- What it does: stops a greased pivot pin from turning in its housing and from creeping out.
- Pin: 34.9 mm across, standing 10 mm proud of the housing's machined face. It is pulled out for service together with this part.
- Housing: ductile iron. An M10 thread, 15 mm deep, lies 52 mm from the pin's axis. The face is flat for at least 30 mm round the pin and down past the thread.
- Load: the joint swings under 82 kN. At a friction of 0.15 that tries to turn the pin with 215 Nm.
- Works in mud and is knocked by stones.
- Yearly need: 500.

The 215 Nm becomes 4.1 kN on a screw 52 mm away, so one M10 screw is enough. On 10 × 8 mm of plate that is 52 MPa, and 8 mm of S355 does it easily. It also leaves 2 mm of the pin standing out, as a shoulder for the weld that joins the two.

The shape is a teardrop, cut by laser: 26 mm radius round the pin and 13 mm round the screw, joined by straight flanks. The large end leaves 8 mm of steel round the 35.2 mm hole and stays on the flat of the housing. The small end covers the 16 mm screw head with 5 mm to spare. The screw's hole is 11 mm, so the welded pin and flag still find the thread if the weld has drawn them slightly.

CAD program (FreeCAD, mm):

```python
"""Tilt flag."""

import math
import FreeCAD as App
import Part
from FreeCAD import Vector

CLEAR = {5: 5.5, 6: 6.6, 8: 9, 10: 11, 12: 13.5}
TILT_PIN_D = 35
TILT_FLAG_T, TILT_FLAG_R, TILT_FLAG_TIP, TILT_FLAG_ARM = 8, 26, 13, 52

d = TILT_PIN_D
radius = TILT_FLAG_R
tip = TILT_FLAG_TIP
arm = TILT_FLAG_ARM
thickness = TILT_FLAG_T

# The straight flanks touch both round ends at this angle from the x axis
angle = math.acos((radius - tip) / arm)
out = Vector(math.cos(angle), -math.sin(angle), 0)
a = out * radius
b = Vector(arm, 0, 0) + out * tip
c = Vector(b.x, -b.y, 0)
e = Vector(a.x, -a.y, 0)

outline = Part.Wire([
    Part.LineSegment(a, b).toShape(),
    Part.Arc(b, Vector(arm + tip, 0, 0), c).toShape(),
    Part.LineSegment(c, e).toShape(),
    Part.Arc(e, Vector(-radius, 0, 0), a).toShape(),
])
flag = Part.Face(outline).extrude(Vector(0, 0, thickness))
flag = flag.cut(Part.makeCylinder(d / 2 + 0.1, thickness))
flag = flag.cut(Part.makeCylinder(CLEAR[10] / 2, thickness, Vector(arm, 0, 0)))

result = flag
Part.show(result)
```
